- Job: when the power fails, a pin drops into this wheel on the motor shaft and stops a robot joint behind a 100 to 1 gear.
- Turns at up to 3,000 rpm.
- The joint may move no more than 0.6° before it is caught.
- Runs on a bronze hub of 17.92 mm and is pressed against the hub's 31.5 mm flange by a ring spring of the same diameter. It must slip there at 1.35 N·m in the four large joints and at 0.21 N·m in the three small ones.
- Pin: 3 mm across, parallel to the shaft, 24.5 mm from its axis. Measured from the flange face, its tip waits at 2.1 mm and drops to 0.4 mm below the face.
- Fixed parts stand from 26.5 mm radius outward.
- The wheel's own energy has to be absorbed in the catch, before the slip starts.
- Seven per arm, 7,000 a year.

At 100 to 1, 0.6° at the joint is 60° at the shaft, so the wheel has six arms. They reach 26 mm radius, just inside the fixed parts and past the pin's centre.

Six arms use up the whole 60° and leave nothing for the pin's fall. From rest that hardly matters. At 3,000 rpm each millisecond of fall adds 18° at the shaft, or 0.18° at the joint, so a joint at full speed can overrun its 0.6°. More arms shorten the wait but also narrow the gaps that the pin must drop into. With six, no lower top speed cures the overrun, so the wheel needs more arms: eight leave 15° for the fall, or 0.8 ms at 3,000 rpm. Before the wheel is made, the fall has to be timed from the loss of power. If it takes longer, the pin needs a faster solenoid, or a lower top speed has to be agreed.

A flat star is quickest to cut by laser. It is 1.5 mm thick, which leaves 0.6 mm under the waiting pin. The 18 mm bore is finished after cutting, since it runs on the hub.

Steady slip puts only 1.35/0.0245 = 55 N on an arm. The catch is worse. At 3,000 rpm the wheel holds about 0.08 J, and one arm has to spring to take it. That means roughly 800 N and 1,600 MPa near the root, which mild steel would not survive; hence hardened spring steel, still to be tested. The arms taper from 5 to 3 mm, which spreads the bending and keeps the tips light, and 3 mm fillets ease the roots. Eight such arms would raise the wheel's energy to about 0.1 J and the stress to some 1,800 MPa; tapered to 2 mm instead of 3, they stay near 1,600 MPa.

The part in FreeCAD (millimetres):

```python
"""Brake wheel."""

import math
import FreeCAD as App
import Part
from FreeCAD import Vector

WHEEL = 1.5
WHEEL_ROOT = 12
WHEEL_TIP = 26
WHEEL_ARMS = 6
WHEEL_ARM = (5, 3)
WHEEL_BORE = 18
BOLT_ANGLE = 180


def upright_edges(shape):
    return [e for e in shape.Edges if e.BoundBox.ZLength > WHEEL / 2]


def wheel_body():
    """The pin meets an arm's straight flank. The arms are springs: one takes up the wheel's own 0.06 to 0.08 J while the clutch starts to slip."""
    root, tip = (wide / 2 for wide in WHEEL_ARM)
    points = [(WHEEL_ROOT - 1, -root), (WHEEL_TIP, -tip), (WHEEL_TIP, tip), (WHEEL_ROOT - 1, root)]
    outline = Part.makePolygon([Vector(x, y, 0) for x, y in points + points[:1]])
    arm = Part.Face(outline).extrude(Vector(0, 0, WHEEL))
    arms = [arm.rotated(Vector(0, 0, 0), Vector(0, 0, 1), i * 360 / WHEEL_ARMS) for i in range(WHEEL_ARMS)]
    star = Part.makeCylinder(WHEEL_ROOT, WHEEL).multiFuse(arms).removeSplitter()
    star = star.makeFillet(3, [e for e in upright_edges(star) if math.hypot(e.CenterOfMass.x, e.CenterOfMass.y) < WHEEL_ROOT + 1])
    star = star.makeFillet(0.6, [e for e in upright_edges(star) if math.hypot(e.CenterOfMass.x, e.CenterOfMass.y) > WHEEL_TIP])
    star = star.cut(Part.makeCylinder(WHEEL_BORE / 2, WHEEL))
    return star.rotated(Vector(0, 0, 0), Vector(0, 0, 1), BOLT_ANGLE + 180 / WHEEL_ARMS)


result = wheel_body()
Part.show(result)
```
